A leg drive's motor needs closing at the back against road dust, and the driver board that lies on the closure needs somewhere to send its heat. Take the housing's rear face as z = 0, z outward.

- Housing: face 135 mm across, bore 119 mm and 6 mm deep, four M3 threads on 126 mm at 45°.
- Windings: 109.4 mm across, ending 1 mm below the face.
- Encoder ring: 24 mm, turning on the axis from z = -1 to +2; the board must see it.
- Board: 110 mm across, on a soft heat pad. Its cap is held by M3 screws at (-27, ±15.5), (-16, ±46) and (22, ±22).
- Leads to the board: 2.7 mm thick, at (-50, -7), (-50, 0), (-50, 7) and (43.3, 25), each with a seal for a 5.5 mm hole.
- On some drives one more M3 screw passes at (64, 0) into the housing.

It carries no joint load. Yearly number: 80.

The cover is a heat path as well as a lid, so I turn it from 7075: a 3 mm disc, 135 mm across, that lies flat on the housing's rim.

A ring on its inner side, 118.96 mm wide and 5.5 mm deep, centres it in the 119 mm bore. The ring is 111.4 mm inside, so it passes round the windings with 1 mm to spare. A groove 2 mm wide and 1.2 mm deep takes an O-ring of 1.5 mm cord, squeezed by 0.3 mm, or 20%.

The middle hole is 28 mm, 2 mm clear of the encoder ring all round. The four leads get 5.5 mm holes for their seals.

The cover's own four screws are countersunk, so nothing stands up beside the cap. The six cap screws have M3 threads right through the 3 mm disc. The extra screw at (64, 0) has a plain 3.4 mm hole, so one cover suits every drive of this size.

CAD program (CadQuery, mm):

```python
"""Large rear cover. z counts from the drive's output face, so the housing's rear face lies at z = 85.5; z points outward."""

import math
import cadquery as cq

FIT = 0.04  # off a pilot or a running shaft
LEAD = 0.5  # lead-in chamfer
THREAD = 3
CLEARANCE = 3.4
HEAD = 6.72


def polar(radius, angle):
    return radius * math.cos(math.radians(angle)), radius * math.sin(math.radians(angle))


REAR_T, SPIGOT, CORD = 3, 5.5, 1.5  # rear cover, its spigot and its O-ring
SENSOR_HOLE = 28
PHASE_PITCH = 7
LEAD_HOLE = 5.5
THERMISTOR_ANGLE = 30  # where the lead of the winding's thermistor comes up
phase_x = -50
leads = [(phase_x, k * PHASE_PITCH) for k in (-1, 0, 1)] + [polar(-phase_x, THERMISTOR_ANGLE)]
screws = [(x, sign * y) for x, y in ((-27, 15.5), (-16, 46), (22, 22)) for sign in (-1, 1)]

stator_d, rim = 115, 2.8
windings = stator_d - 2 * rim
rear_d = stator_d + 20
rear_circle = stator_d + 11
spigot_d = stator_d + 4

z, spigot, groove = 85.5, spigot_d - FIT, spigot_d - 1.6 * CORD

# The half section
cover = (
    cq.Workplane("XZ")
    .polyline([
        (SENSOR_HOLE / 2, z),
        (windings / 2 + 1, z),
        (windings / 2 + 1, z - SPIGOT),
        (spigot / 2 - LEAD, z - SPIGOT),
        (spigot / 2, z - SPIGOT + LEAD),
        (spigot / 2, z - 3.7),
        (groove / 2, z - 3.7),
        (groove / 2, z - 1.7),
        (spigot / 2, z - 1.7),
        (spigot / 2, z),
        (rear_d / 2, z),
        (rear_d / 2, z + REAR_T - LEAD),
        (rear_d / 2 - LEAD, z + REAR_T),
        (SENSOR_HOLE / 2, z + REAR_T),
    ])
    .close()
    .revolve(360, (0, 0, 0), (0, 1, 0))
)

# Countersunk screws into the housing
cover = (
    cover.faces(">Z").workplane(origin=(0, 0, 0))
    .polarArray(rear_circle / 2, 45, 360, 4)
    .cskHole(CLEARANCE, HEAD, 90)
)

# Tapped holes for the cap's screws
cover = cover.faces(">Z").workplane(origin=(0, 0, 0)).pushPoints(screws).hole(THREAD)

cover = cover.faces(">Z").workplane(origin=(0, 0, 0)).pushPoints(leads).hole(LEAD_HOLE)

# Strap's screw, through the rear cover into the housing
cover = (
    cover.faces(">Z").workplane(origin=(0, 0, 0))
    .pushPoints([(rear_circle / 2 + 1, 0)])
    .hole(CLEARANCE)
)

result = cover
```
